We need 3,000 of these a year, two for each small gear reducer. Two of them, face to face, form the outer race of its output bearing. Take the plane where they meet, through the middle of the balls, as datum.

Eighteen balls of 2.5 mm run on a 20.5 mm circle and touch the race at 35° to that plane. The worst ball presses with 66 N from tilt alone. The output turns at up to 283 rpm, in grease.

The housing's bore is 25 mm, and the race must sit in it without play. At 1.8 mm from the datum each half meets either a shoulder with a 23 mm bore or a nut with a 21.7 mm bore.

A nylon cage turns inside. It is 21.8 mm across up to 0.6 mm from the datum and 21.3 mm beyond 1.0 mm.

Rolling contact at 66 N and more asks for hard steel: 100Cr6, turned from bearing tube, hardened through, then ground on faces, outside and raceway. With the race split at the ball plane, the groove is open at one face, so a wheel reaches it easily.

The groove's radius is 1.32 mm against the ball's 1.25. Its centre is shifted so that the two halves form a pointed arch, and each touches the ball at 35°. The groove is deepest at the datum, where the outside is chamfered, and leaves 0.7 mm of wall there. The balls press 0.7 mm away from that face, where the wall is 1.2 mm.

Beside the groove the bore is 21.7 mm, which clears the cage's 21.3 mm by 0.2 mm all round. The groove is 1.1 mm high there, so the wider part of the cage turns inside it.

The outside is 25.01 mm, a light press in the housing, with 0.3 mm chamfers to lead it in.

The part in build123d (millimetres):

```python
"""Outer race. One half of the outer race; z = 0 is the face on which the halves meet."""

import math
from build123d import *

edge = 0.2  # chamfer on plain edges
lead_in = 0.3  # chamfer on pilots, seats and thread starts
press = 0.01  # what centres the gear is this much over its bore, both to IT5
ball_circle = 20.5
ball_d = 2.5
groove_r, contact_angle = 1.32, 35  # pointed arch
race_d, race_bore, race_w = 25, 21.7, 1.8


def polar(r, degrees):
    return r * math.cos(math.radians(degrees)), r * math.sin(math.radians(degrees))


def outline(*corners):
    """Points (radius, z) of a turned section, from corners (diameter, z) or (diameter, z, chamfer)."""
    points = [Vector(c[0] / 2, c[1]) for c in corners]
    out = []
    for k, (corner, p) in enumerate(zip(corners, points)):
        ends = (points[k - 1], points[(k + 1) % len(points)])
        out += [p + (q - p).normalized() * corner[2] for q in ends] if len(corner) > 2 else [p]
    return [(p.X, p.Y) for p in out]


def section(*corners):
    """The half section of a turned piece, ready to revolve about Z."""
    with BuildSketch(Plane.XZ) as sketch:
        with BuildLine():
            Polyline(*outline(*corners), close=True)
        make_face()
    return sketch.sketch


def arch(side, land_d, steps=2, stock=0.0):
    """Points (radius, z above the ball's middle) on one flank of a raceway, from its apex to its land; side 1 is the outer race."""
    dr, dz = polar(groove_r - ball_d / 2, contact_angle)
    centre, r = ball_circle / 2 - side * dr, groove_r - stock
    start, end = math.asin(dz / r), math.acos(abs(land_d / 2 - centre) / r)
    turns = [start + (end - start) * k / steps for k in range(steps + 1)]
    return [(centre + side * r * math.cos(t), r * math.sin(t) - dz) for t in turns]


flank = arch(1, race_bore)
with BuildPart() as part:
    revolve(section((race_bore, 0), (race_d + press, 0, lead_in), (race_d + press, race_w, lead_in), (race_bore, race_w, edge)), Axis.Z)
    with BuildSketch(Plane.XZ):
        with BuildLine():
            ThreePointArc(*flank)
            Polyline(flank[-1], (race_bore / 2, 0), flank[0])
        make_face()
    revolve(axis=Axis.Z, mode=Mode.SUBTRACT)

result = part.part
```
